A micro servo is closed from below by this cover, which also shelters its circuit board and holds the lead's rubber strain relief. All heights are from the cover's underside, x from its middle.

- It meets the metal case at z 3.2, outline 23 x 12 mm. Two lips on the case reach 0.5 mm down, x -7.6 to 1.6, outer faces at y ±5.1.
- Board: 9.4 mm wide, 0.8 thick, x -7.9 to 10.4, underside at z 1.5. Its two corners at the +x end are cut away to a radius of 2.3 round the screws. It hangs on soldered pins, which end at z 1.3 and must not be loaded by closing the cover.
- Motor: 10 mm across, axis x 5.35, lower end at z 2.4. An insulating film under it, 9.4 across and 0.1 thick, reaches down to z 2.3.
- Four 1.2 mm screws at x ±10.2, y ±4.7; heads 2.4 across and 0.9 high, none proud of the underside.
- Strain relief at the -x end: neck 5 wide, 1.45 long, 2.75 high when free, to be squeezed to 2.5 about z 2.4. Behind the wall a bead 5 wide and 0.9 thick, from z 0.85 to 4.65, takes the pull.
- Dust outside; 30,000 a year.

The board hangs on solder, so the cover must seat on the case and on nothing else. Two ledges stop 0.2 mm short of the board: they catch it if it bends, but do not push on it. The lips get rebates 0.6 deep, 0.1 more than they need.

It is a tray moulded in PA6-GF30 with an 0.8 floor and 0.5 degrees of draft. The tray is 9.7 wide, too narrow for the motor, so a round relief of 10.3 clears the motor's end and leaves 0.85 of wall. Its floor is at z 2.1, 0.2 below the film under the motor. The two bosses at the +x end reach under the film's edge, so a relief that stopped level with the film, at z 2.3, would leave no gap there, and the cover could seat on the motor instead of the case. The wall at the lead's end is 1.4, to suit the rubber's neck. The notch there has its floor at z 1.15, which sets the lower side of the squeeze.

The corners are notched 1.0 deep, so the 0.9 heads lie 0.1 inside the underside. The bosses above them have 1.4 holes for the screws.

The model, in build123d:

```python
"""Bottom cover."""

import math
from build123d import *

LENGTH = 23.0
WIDTH = 12.0
BOTTOM_H = 3.2
SCREW_X, SCREW_Y = 10.2, 4.7
CORNERS = [(i * SCREW_X, j * SCREW_Y) for i in (-1, 1) for j in (-1, 1)]
BOTTOM_HOLE = 1.4
LOW_DRAFT = 0.5
INSIDE_R = 0.25
RIM_R = 0.3
PLAY = 0.05                                         # a side round the lips, and between machined faces
MODULE = 0.3
MOTOR_TEETH = 8
FIRST_WHEEL_TEETH, PAIR_TEETH = 29, 38              # teeth of the gear train, which places the motor's axis
OUTPUT_X = -5.9
PIN_X = OUTPUT_X + MODULE * PAIR_TEETH / 2
MOTOR_X = PIN_X + MODULE * (MOTOR_TEETH + FIRST_WHEEL_TEETH) / 2
LIP_H, LIP_OUT = 0.5, 5.1                           # locating lips
BOTTOM_LIP = (-7.6, 1.6)
MOTOR_ROOF = 11.2
MOTOR_L = 12.0
MOTOR_Z = BOTTOM_H + MOTOR_ROOF
PAD_T = 0.1
CORNER_R = 0.9
FLOOR, TRAY_W, TRAY_X, NOTCH_R, NOTCH_H, CORNER_BOSS_R = 0.8, 9.7, (-10.1, 10.65), 1.35, 1.0, 2.15
MOTOR_ROOM = 10.3
MOTOR_GAP = 0.2                                     # under the film on the motor's end, whose edge lies over two of the bosses
BOARD_T = 0.8
BOARD_Z = MOTOR_Z - MOTOR_L - PAD_T - BOARD_T       # the board is soldered onto the motor's pins and the potentiometer's legs
LEDGES = (-2.8, 8.4)
LEDGE_W = 1.0
LEDGE_GAP = 0.2                                     # under the board, so that the cover seats on the case and not on the motor's end
LEAD_Z = 2.4
NECK_W = 5.0
NECK_H = 2.5
NECK_L = 1.45
BEAD_T = 0.9
UP = (Align.CENTER, Align.CENTER, Align.MIN)
DOWN = (Align.CENTER, Align.CENTER, Align.MAX)


def level(z):
    return Plane.XY.offset(z)


def corner_blocks(r, z=0.0):
    """Blocks that fill the four corners out from a radius round each case screw."""
    with BuildSketch(level(z)) as blocks:
        with Locations(*((x + math.copysign(r, x), y + math.copysign(r, y)) for x, y in CORNERS)):
            RectangleRounded(4 * r, 4 * r, r)
    return blocks.sketch


def bottom_cover_outside():
    """The bottom cover before it is hollowed."""
    with BuildPart() as cover:
        with BuildSketch(level(BOTTOM_H)):
            RectangleRounded(LENGTH, WIDTH, CORNER_R)
        extrude(amount=-BOTTOM_H, taper=LOW_DRAFT)
        fillet(cover.edges().group_by(Axis.Z)[0], RIM_R)
        extrude(corner_blocks(NOTCH_R), amount=NOTCH_H, mode=Mode.SUBTRACT)
    return cover.part


with BuildPart() as cover:
    add(bottom_cover_outside())
    # Tray, ledges under the board, room for the motor's end, and rebates for the middle case's lips
    with BuildPart(mode=Mode.SUBTRACT) as tray:
        with BuildSketch(level(BOTTOM_H)):
            with Locations((sum(TRAY_X) / 2, 0)):
                Rectangle(TRAY_X[1] - TRAY_X[0], TRAY_W)
        extrude(amount=FLOOR - BOTTOM_H, taper=LOW_DRAFT)
        extrude(corner_blocks(CORNER_BOSS_R, BOTTOM_H), amount=FLOOR - BOTTOM_H, taper=-LOW_DRAFT, mode=Mode.SUBTRACT)
        fillet(tray.edges().group_by(Axis.Z)[0], INSIDE_R)
    with Locations(*((x, 0, FLOOR) for x in LEDGES)):
        Box(LEDGE_W, TRAY_W, BOARD_Z - LEDGE_GAP - FLOOR, align=UP)
    with Locations((MOTOR_X, 0, BOTTOM_H)):
        Cylinder(MOTOR_ROOM / 2, BOTTOM_H - BOARD_Z - BOARD_T + MOTOR_GAP, align=DOWN, mode=Mode.SUBTRACT)
    with Locations((sum(BOTTOM_LIP) / 2, 0, BOTTOM_H)):
        Box(BOTTOM_LIP[1] - BOTTOM_LIP[0] + 2 * PLAY, 2 * (LIP_OUT + PLAY), LIP_H + 2 * PLAY, align=DOWN, mode=Mode.SUBTRACT)
    with Locations((-LENGTH / 2, 0, LEAD_Z - NECK_H / 2)):
        Box(2 * (NECK_L + BEAD_T), NECK_W, NECK_H, align=UP, mode=Mode.SUBTRACT)
    with Locations(*((x, y, NOTCH_H) for x, y in CORNERS)):
        Cylinder(BOTTOM_HOLE / 2, BOTTOM_H - NOTCH_H, align=UP, mode=Mode.SUBTRACT)

result = cover.part
```
